A worm runs in two 608 bearings inside an aluminium carrier. Design the piece that closes one end and takes out the worm's end play at assembly. Each product has two, so 2,000 a year.

From the carrier's open end, in mm:
- The bore has an M24 x 1 thread to a depth of 7, then runs on at 23 diameter.
- The bearing's outer face lies at 9. Its fixed outer ring shows a flat face from 18.2 to 21.4 diameter. Everything inside that turns or is a seal, and the shaft's end is level with the ring.
- Nothing may stand out past the open end.

The gear pushes along the worm with up to about 410 N. The setting must be fine, done with a hand tool from the open end, and must stay put for years. The space is greased and sealed, from -35 °C upward.

End play has to go to zero without crushing the bearing, so a fine screw suits better than shims. One turn of the M24 x 1 thread moves the cup 1 mm, and a few degrees set it.

The cup is 9 mm long and ends level with the carrier. Its nose is a ring from 18 to 21.4 mm diameter, which touches only the bearing's fixed outer ring. A recess 1.5 mm deep keeps it off the turning inner ring and the shaft. On that ring 410 N makes about 4 MPa.

It is turned from free-cutting steel bar, which threads cleanly and holds its hexagon better than aluminium. The 12 mm hexagon is broached right through, so chips fall out and an ordinary key fits. The grease around it keeps off rust, so the steel stays bare. Thread lock holds the setting, so no second nut has to fit in the 9 mm.

CAD program (build123d, mm):

```python
"""Preload cup. Screwed in with thread lock until the worm has no end play."""

from build123d import *

WORM_SHOULDER = 20
CARRIER_X = (-29, 36)
CUP_D, CUP_THREAD, CUP_HEX = 24, 7, 12
B608 = (8, 22, 7)
CUT = Mode.SUBTRACT


def spun(profile):
    """A solid of revolution about z from its (radius, height) outline."""
    with BuildPart() as part:
        with BuildSketch(Plane.XZ):
            with BuildLine():
                Polyline(*profile, close=True)
            make_face()
        revolve(axis=Axis.Z)
    return part.part


WORM_JOURNAL_END = WORM_SHOULDER + B608[2]


def cup_profile():
    """Its nose, at z = 0, bears on the worm bearing's outer ring."""
    length, nose = CARRIER_X[1] - WORM_JOURNAL_END, B608[1] / 2 - 0.3
    step = length - CUP_THREAD + 0.5
    return [(9, 0), (nose, 0), (nose, step), (CUP_D / 2 - 0.7, step), (CUP_D / 2, step + 0.7), (CUP_D / 2, length - 0.7), (CUP_D / 2 - 0.7, length), (CUP_HEX / 2, length), (CUP_HEX / 2, 1.5), (9, 1.5)]


with BuildPart() as cup:
    add(spun(cup_profile()))
    with BuildSketch():
        RegularPolygon(CUP_HEX / 2 + 0.05, 6, major_radius=False)
    extrude(amount=CUP_D, mode=CUT)

result = cup.part
```
